- Ends a robot's waist travel in both directions by striking a crushable steel tube on the base.
- Datum: the floor of a notch in the underside of the turning ring; depths run downward from it.
- The notch is 30.2 mm wide and 15 deep, and runs from radius 200 out through the ring's rim at 250, with 11 mm corners at its inner end. An M12 thread starts in its floor at radius 237; another, at radius 214, starts 18 mm above the floor, behind a clearance hole.
- The tube touches at radius 226, from 20 to 46 mm below the datum, on either side.
- Up to 55 kN, centred 33 mm below the datum. The block and ring should survive; the tube is replaced.
- Fixed metal: a collar inside radius 196, and a roof 55 mm below the datum.
- One for each robot, 300 a year, in a dusty hall.

The screws should clamp, not carry the blow in shear, so the block fills the notch: 30 mm wide in 30.2, and the notch's walls take the side load. It is 50 long and 46 high, which covers the tube's full height and leaves 9 mm above the roof and 5 beside the collar.

A piece this simple is sawn from C45 bar and milled. Where it leaves the notch it bends under 55 kN × 18 mm = 990 N m. Less the two screw holes and the bevels, the section has about 6,340 mm³, so the stress is 156 MPa and the block stays straight while the tube flattens.

The two inner edges are bevelled by 10 mm over the first 17 mm, to clear the notch's round corners. The M12 heads are sunk 12 mm, out of harm's way.

CAD program (build123d, mm):

```python
"""Stop block. Under the waist ring; it meets the base's buffers a degree beyond each end of the range.
Drawn upside down: z = 0 lies on the notch's floor and z is the depth below it; x = 0 is at radius 226, and +x points outward."""

import math
from typing import NamedTuple
from build123d import *

STOCK = 3  # on machined faces of castings
LEAD = 0.8  # lead-in chamfers
PLAY = 0.04
DRILL_POINT = 140
CLEAR = {3: 3.4, 4: 4.5, 5: 5.5, 6: 6.6, 8: 9, 10: 11, 12: 13.5, 16: 17.5}
COUNTERBORE = {4: 7.6, 5: 10, 6: 11, 8: 14, 10: 17.5, 12: 20}
ON_FLOOR = (Align.CENTER, Align.CENTER, Align.MIN)


def circle_of(across, count, start=0.0):
    return tuple(polar(across / 2, start + 360 * k / count) for k in range(count))


def polar(radius, angle):
    return radius * math.cos(math.radians(angle)), radius * math.sin(math.radians(angle))


POSTS = (30, 150, 270)
DOWEL, DOWEL_LENGTH = 10, 30
DOWEL_SLOT = (DOWEL + 2, DOWEL + PLAY)  # length, and width within 0.02, for a dowel beside a pilot


class Holes(NamedTuple):
    """Drilled holes. Tapped ones have a pitch; `sink` is the depth of a counterbore."""
    name: str
    way: str
    level: float
    spots: tuple
    d: float
    depth: float
    pitch: float = 0
    blind: bool = False
    counterbore: float = 0
    sink: float = 0
    reamed: bool = False
    further: float = 0  # the core hole runs on so far past the thread
    frame: Location = Location()
    point: float = DRILL_POINT

    core = property(lambda h: round(h.d - h.pitch + 0.001, 1) if h.pitch else round(h.d - 0.2, 1) if h.reamed else h.d)
    run_out = property(lambda h: 0 if h.blind or h.further else 2 * h.pitch + 0.5)
    drilled = property(lambda h: h.depth + (h.further or h.blind * (3 * h.pitch + 2 * h.reamed)))


class Sectors(NamedTuple):
    """A milled seat over each of a carrier's posts. The cutter's centre swings `half` degrees each way."""
    name: str
    level: float
    centre: tuple
    inner: float
    outer: float
    half: float
    depth: float
    way: str = "+Z"
    radial: bool = True
    corner: float = 10

    middle = property(lambda s: (s.inner + s.outer) / 2)
    spots = property(lambda s: tuple(polar(s.middle, post) for post in POSTS))
    frame = property(lambda s: Pos(*s.centre))


class DowelSlot(NamedTuple):
    """A slot with a lead-in, along a radius of the pilot at `centre`. The pilot centres the mate, and the slot's flanks clock it by its dowel."""
    way: str
    level: float
    centre: tuple
    spots: tuple
    name: str = "dowel slot"
    size: tuple = DOWEL_SLOT
    depth: float = DOWEL_LENGTH / 2 + 1
    radial: bool = True

    frame = property(lambda s: Pos(*s.centre))


def sector(s, gap=0):
    """One seat's outline about its middle, less a gap all round."""
    with BuildSketch() as outline:
        with BuildLine():
            near, far = [CenterArc((-s.middle, 0), radius, -s.half, 2 * s.half, mode=Mode.PRIVATE) for radius in (s.inner + s.corner, s.outer - s.corner)]
            add([near, far])
            Line(near @ 0, far @ 0)
            Line(near @ 1, far @ 1)
        make_face()
    return grown(outline.sketch, s.corner - gap)


def cleared(name, way, level, spots, thread, depth, sink=0):
    return Holes(name, way, level, spots, CLEAR[thread], depth, counterbore=COUNTERBORE[thread] if sink else 0, sink=sink)


def places(feature, sunk=0.0):
    """Where each spot of a feature lies in its piece, with z pointing out of the metal."""
    axis, sign = "XYZ".index(feature.way[1]), 1 if feature.way[0] == "+" else -1
    found = []
    for u, v in feature.spots:
        origin, out = [u, v], [0, 0]
        origin.insert(axis, feature.level - sign * sunk)
        out.insert(axis, sign)
        along = (u, v, 0) if getattr(feature, "radial", False) else (0, 1, 0) if axis == 0 else (1, 0, 0)
        found.append(getattr(feature, "frame", Location()) * Plane(tuple(origin), along, tuple(out)).location)
    return found


def revolved(profile, rounds=()):
    """A body about z from (radius, z) corners; rounds: (corner's number, radius)."""
    with BuildPart() as body:
        with BuildSketch(Plane.XZ) as section:
            with BuildLine():
                Polyline(*profile, close=True)
            make_face()
            for corner, radius in rounds:
                fillet(section.vertices().sort_by_distance((*profile[corner], 0))[0], radius)
        revolve(axis=Axis.Z)
    return body.part


def hollow_of(f):
    """The metal that one spot of a feature takes away."""
    if isinstance(f, Holes):
        r, core = f.d / 2, f.core / 2
        wall = [(f.counterbore / 2, STOCK), (f.counterbore / 2, -f.sink), (r, -f.sink)] if f.sink else [(r, STOCK)]
        below = [(core, -f.depth), (core, -f.drilled)] if f.drilled > f.depth else []
        point = f.blind * core / math.tan(math.radians(f.point / 2))
        return revolved([(0, STOCK), *wall, (r, -f.depth), *below, (0, -f.drilled - point)])
    if isinstance(f, Sectors):
        with BuildPart() as seat:
            extrude(sector(f), f.depth, both=True)
        return seat.part
    if isinstance(f, DowelSlot):
        with BuildPart() as slot:
            with BuildSketch(Plane.XY.offset(-LEAD)):
                SlotOverall(*[size + 2 * LEAD for size in f.size])
            extrude(amount=LEAD + STOCK)
            chamfer(slot.edges().group_by(Axis.Z)[0], LEAD)
            extrude(slot.faces().sort_by(Axis.Z)[0], f.depth - LEAD)
        return slot.part
    if isinstance(f.size, tuple):
        with BuildPart() as pocket:
            with BuildSketch(Plane.XY.offset(-f.depth)):
                RectangleRounded(*f.size, f.corner)
            extrude(amount=f.depth + f.over)
        return pocket.part
    r = f.size / 2
    mouth = [(r + LEAD, f.over), (r + LEAD, 0), (r, -LEAD)] if f.fit else [(r, f.over)]
    return revolved([(0, f.over), *mouth, (r, -f.depth), (0, -f.depth)])


def machine(*features):
    """Cuts features from the part that is being built."""
    for feature in features:
        hollow = hollow_of(feature)
        add([hollow.moved(place) for place in places(feature)], mode=Mode.SUBTRACT)


def grown(outline, by):
    return Face(outline.faces()[0].outer_wire().offset_2d(by))


WAIST_STOP_RADIUS = 226
STOP_BLOCK = (50, 30, 46)
RING_UNDER = 242
NOTCH_Z = 257
RING_COUNT = 20
RING_SCREWS = circle_of(428, RING_COUNT)
STOP_SCREWS = (RING_SCREWS[RING_COUNT // 2], (-237, 0))  # the block fills a notch, whose walls take its shear; its inner screw runs on into the turntable
STOP_BLOCK_HOLES = cleared("screws", "+Z", STOP_BLOCK[2], tuple((-x - WAIST_STOP_RADIUS, 0) for x, _ in STOP_SCREWS), 12, STOP_BLOCK[2], 12)
STOP_BLOCK_BEVEL = (10, NOTCH_Z - RING_UNDER + 2)  # size and height: it clears the notch's round corners

bevel, height = STOP_BLOCK_BEVEL
with BuildPart() as block:
    Box(*STOP_BLOCK[:2], height, align=ON_FLOOR)
    chamfer(block.edges().filter_by(Axis.Z).group_by(Axis.X)[0], bevel)
    with Locations((0, 0, height)):
        Box(*STOP_BLOCK[:2], STOP_BLOCK[2] - height, align=ON_FLOOR)
    machine(STOP_BLOCK_HOLES)

result = block.part
```
